Close the side of a floor cabinet that stands tightly between its neighbours.

- The opening in the welded frame is 315 mm wide and 1,538 mm high.
- Along each long edge runs a steel strip 25 mm wide, over the full height. Its face lies 5.5 mm inside the cabinet's outer side.
- Between the strips stands an upright 40 mm wide, over the full height, 17.5 mm from the opening's middle toward the back. Its face lies 20 mm inside the cabinet's outer side.
- The strips have M5 threads 145 mm to either side of the opening's middle, at mid-height and at 365 and 730 mm above and below it.
- The screw heads are up to 3.6 mm high with their earthing washers. Nothing may stand out beyond the cabinet's side.
- The frame's sizes vary a little from welding.
- Live parts are inside, so no finger may pass. No air is to enter here.
- It comes off for service and carries no load but a push by hand.
- Dry hall, 0 to 40 °C.
- 400 a year, in several batches.

A plain closed sheet is enough here, since neither air nor cables pass the sides. At 400 a year a press tool would not pay, so the panel is laser-cut from 1.5 mm DC01, brushed on its edges, folded and powder coated.

It measures 312 x 1,535 mm, which leaves a 1.5 mm seam all round. That lets the panel drop into a slightly uneven frame and passes no finger. On the strips, 1.5 mm sheet leaves 4 mm to the cabinet's outer side, and the 3.6 mm screw heads stay within it.

The long edges are held by five screws each. The short edges have no support between the strips, so each is stiffened by a lip folded inward to a depth of 12 mm. The lips are 259 mm wide, so they pass between the strips with 3 mm at each side. They end 4 mm short of the upright. Lips 15 mm deep would end only 1 mm short of it, and a larger error in the frame would hold the panel off its strips.

The ten holes are 6.5 mm for M5 screws. They give 0.75 mm each way for the frame's errors.

The part in CadQuery (millimetres):

```python
"""Side panel, from the opening's middle: y points up and z outward. z = 0 is its outer face, 4 mm inside the cabinet's outer side."""

import math
import cadquery as cq

SIDES = (-1, 1)
COARSE = {5: 6.5, 6: 7.5}  # for screws into the welded frame
EDGE_BREAK = 0.3  # brushed onto the cut edges that a hand meets, on pieces too large to tumble


def grid(xs, ys):
    return [(x, y) for x in xs for y in ys]


def pair(apart, middle=0):
    return (middle - apart / 2, middle + apart / 2)


def row(count, pitch, middle=0):
    return [middle + (k - (count - 1) / 2) * pitch for k in range(count)]


DEPTH = 435
BASE_Z, TOP_Z = 105, 1763
TUBE = 60
SIDE_SPAN = DEPTH - 2 * TUBE
DECK_Z, HEAD_Z = BASE_Z + TUBE, TOP_Z - TUBE
OPENING_H = HEAD_Z - DECK_Z
STRIP_W = 25
SHEET, SEAM = 1.5, 1.5
SIDE_SCREWS = grid(pair(SIDE_SPAN - STRIP_W), row(5, 365))
COVER_LIP, LIP_GAP, LIP_RELIEF = 12, 3, 2  # the lips end 4 short of the upright

w = SIDE_SPAN - 2 * SEAM
h = OPENING_H - 2 * SEAM
opening = SIDE_SPAN - 2 * STRIP_W
lip = opening - 2 * LIP_GAP

# Sheet with its face on z = 0 and both ends folded down, inside bend radius equal to the sheet
a = h / 2
bend = 2 * SHEET
folded = (
    cq.Workplane("YZ")
    .moveTo(a, -COVER_LIP)
    .lineTo(a, -bend)
    .tangentArcPoint((a - bend, 0), relative=False)
    .lineTo(-a + bend, 0)
    .tangentArcPoint((-a, -bend), relative=False)
    .lineTo(-a, -COVER_LIP)
    .lineTo(-a + SHEET, -COVER_LIP)
    .lineTo(-a + SHEET, -bend)
    .tangentArcPoint((-a + bend, -SHEET), relative=False)
    .lineTo(a - bend, -SHEET)
    .tangentArcPoint((a - SHEET, -bend), relative=False)
    .lineTo(a - SHEET, -COVER_LIP)
    .close()
    .extrude(lip / 2, both=True)
)

# Flat face, with a relief slot at each end of the lips
inner = lip / 2 + LIP_RELIEF
flat = (
    cq.Workplane("XY")
    .rect(w, h - 6 * SHEET)
    .extrude(-SHEET)
    .pushPoints([(side * (inner + w / 2) / 2, 0) for side in SIDES])
    .rect(w / 2 - inner, h)
    .extrude(-SHEET)
)
panel = folded.union(flat)


def is_cut_edge(edge):
    """Edges along the cut rim, without those across the sheet and the lines of the bends."""
    across = math.isclose(edge.Length(), SHEET, abs_tol=1e-6)
    bend_line = math.isclose(edge.Length(), lip, abs_tol=1e-6) and edge.Center().z > -COVER_LIP + SHEET
    return not across and not bend_line


panel = panel.edges().filter(is_cut_edge).chamfer(EDGE_BREAK)

screw_holes = cq.Workplane("XY").pushPoints(SIDE_SCREWS).circle(COARSE[5] / 2).extrude(-SHEET)
result = panel.cut(screw_holes)
```
